- Shuts a spare sensor port low on the bow of a flooded underwater vehicle.
- The port is an upright round hole, 134 mm across, through 12 mm of skin. Its centre is 492 mm behind the nose datum and 240 mm to port. The skin curves and slopes there.
- Water stands on both sides, so depth puts no load on it. The stream at 3 knots presses with 1.2 kPa, about 17 N in all.
- Hands and ropes pass over it on deck.
- 5 a year.

With 17 N to bear, fit and edges matter more than strength. The hole is upright but the skin slopes both ways, so every face is curved. PA12, powder-printed, gives that without a tool.

The blank is a shallow dish, 133.6 mm across, which leaves 0.2 mm all round for glue. Its rim is 4.8 mm thick and 22 mm deep, so it bonds over the skin's full 12 mm. The floor is 6 mm thick and lies 16 mm below the hull's surface, and the rim's outer face is flush with it.

Where an upright wall meets sloping skin the edge runs out sharp. The two edges where this happens are rounded to 1.2 mm.

CAD program (build123d, mm):

```python
"""Port blank. A shallow dish that shuts the spare port for a second homing head. The two edges that run out on the hull's slope are rounded."""

from functools import cache
from build123d import *

HULL_PROFILE = [(14, 8), (15, 255), (275, 325), (795, 715), (1365, 480), (2115, 440), (2585, 385), (2845, 130), (2845, 8)]  # Bezier poles: station, radius
NOSE_Z, HULL_TILT = -34, 1  # the hull's axis rises toward the tail
HEAD_X = -492
HEAD_Y = 240
HEAD_R = 64
BLANK_EDGE_R = 1.2


def steps(a, b, n):
    return [a + (b - a) * k / n for k in range(n + 1)]


@cache
def meridian(inset):
    """Station and radius along the hull's profile, inset from the outside."""
    rows = []
    for t in steps(0, 1, 1600):
        poles = [complex(*p) for p in HULL_PROFILE]
        while len(poles) > 2:
            poles = [a + (b - a) * t for a, b in zip(poles, poles[1:])]
        a, b = poles
        p = a + (b - a) * t - 1j * inset * (b - a) / abs(b - a)
        rows.append((p.real, p.imag))
    return rows


@cache
def hull(inset=0):
    edge = Edge.make_spline([Vector(-s, 0, -r) for s, r in meridian(inset)[::64]], parameters=steps(0, 1, 25)) if inset else Edge.make_bezier(*[(-s, 0, -r) for s, r in HULL_PROFILE])
    ends = [edge @ 1, Vector((edge @ 1).X, 0, 0), Vector((edge @ 0).X, 0, 0), edge @ 0]
    with BuildPart() as body:
        revolve(Face(Wire([edge, *map(Edge.make_line, ends, ends[1:])])), axis=Axis.X)
    return body.part.rotate(Axis.Y, HULL_TILT).translate((0, 0, NOSE_Z))


def column(x, y, r, z0=-900, z1=900):
    return Solid.make_cylinder(r, z1 - z0, Plane((x, y, z0)))


with BuildPart() as blank:
    add(column(HEAD_X, HEAD_Y, HEAD_R + 2.8, z1=-150) & hull())
    add(hull(22), mode=Mode.SUBTRACT)
    add(column(HEAD_X, HEAD_Y, HEAD_R - 2, z1=-150) - hull(16), mode=Mode.SUBTRACT)
    rim, _, back = blank.faces().filter_by(GeomType.REVOLUTION).sort_by(SortBy.AREA)
    fillet([rim.edges().sort_by(SortBy.LENGTH)[0], back.edge()], BLANK_EDGE_R)

result = blank.part
```
